A single-board computer needs a removable tray inside the open top of a drone's electronics box. The box is 93 mm square inside; four posts offer M3 threads on an 85 mm square. From the box's centre, the computer's M2.5 holes lie at x ±24.5 and at y 19 and -39. A radio receiver with a 12 × 17 mm foot is taped down at x -39, y 29. Bundles of leads rise past the tray at the middle of its left and right sides, around x ±38. An autopilot with plugs on top lies 14.5 mm below. The load is about 0.1 kg of electronics, in a machine that flies and lands. Two a year.

A flat PETG plate does this, printed with its bosses upward and without support. It is 92 mm square, so it drops into the 93 mm opening with 0.5 mm a side, and 2 mm thick for its light load.

Notches 40 mm long cut in from both sides and leave a neck 62 mm wide. Leads pass there without being threaded through holes, so the tray can be lifted past them. The neck still holds the computer's rear bosses, which reach 28.3 mm from the centre line. The receiver sits on the corner behind the left notch.

The brass inserts for the computer's screws are 4 mm long, too long for a 2 mm plate. Four bosses, 7.5 mm across, therefore rise 3 mm above it and give 5 mm of depth. They also hold the computer's solder joints clear of the plate. A 34 × 44 mm window opens the plate under the computer.

CAD program (CadQuery, mm):

```python
"""Deck. Carries the Raspberry Pi, M2.5 on 58 x 49; cables rise through the notches at its sides."""

import cadquery as cq

M3_CLEAR = 3.4
M25_INSERT_D = 3.5
BOX_ROUND = 4
DECK_SCREWS = 85
DECK_W, DECK_T, DECK_BOSS_D, DECK_BOSS_H = 92, 2, 7.5, 3
DECK_NOTCH_X, DECK_NOTCH_L, DECK_WINDOW = 31, 40, (34, 44)
PI_L = 85
PI_HOLES = (49, 58)
HAT_L = 65
HAT_Y = (HAT_L - PI_L) / 2


def grid(dx, dy, x=0.0, y=0.0):
    return [(x + i * dx / 2, y + j * dy / 2) for i in (-1, 1) for j in (-1, 1)]


PI_SPOTS = grid(*PI_HOLES, 0, HAT_Y)

notches = (
    cq.Workplane("XY")
    .rarray(2 * DECK_NOTCH_X + DECK_NOTCH_L, 1, 2, 1)
    .rect(DECK_NOTCH_L, DECK_NOTCH_L)
    .extrude(DECK_T)
    .edges("|Z")
    .fillet(BOX_ROUND)
)
window = (
    cq.Workplane("XY")
    .center(0, HAT_Y)
    .rect(*DECK_WINDOW)
    .extrude(DECK_T)
    .edges("|Z")
    .fillet(BOX_ROUND)
)

deck = (
    cq.Workplane("XY")
    .rect(DECK_W, DECK_W)
    .extrude(DECK_T)
    .edges("|Z")
    .fillet(BOX_ROUND)
    .cut(notches)
    .cut(window)
    .pushPoints(grid(DECK_SCREWS, DECK_SCREWS))
    .circle(M3_CLEAR / 2)
    .cutBlind(DECK_T)
    .pushPoints(PI_SPOTS)
    .circle(DECK_BOSS_D / 2)
    .extrude(DECK_T + DECK_BOSS_H)
    .pushPoints(PI_SPOTS)
    .circle(M25_INSERT_D / 2)
    .cutBlind(DECK_T + DECK_BOSS_H)
)

result = deck
```
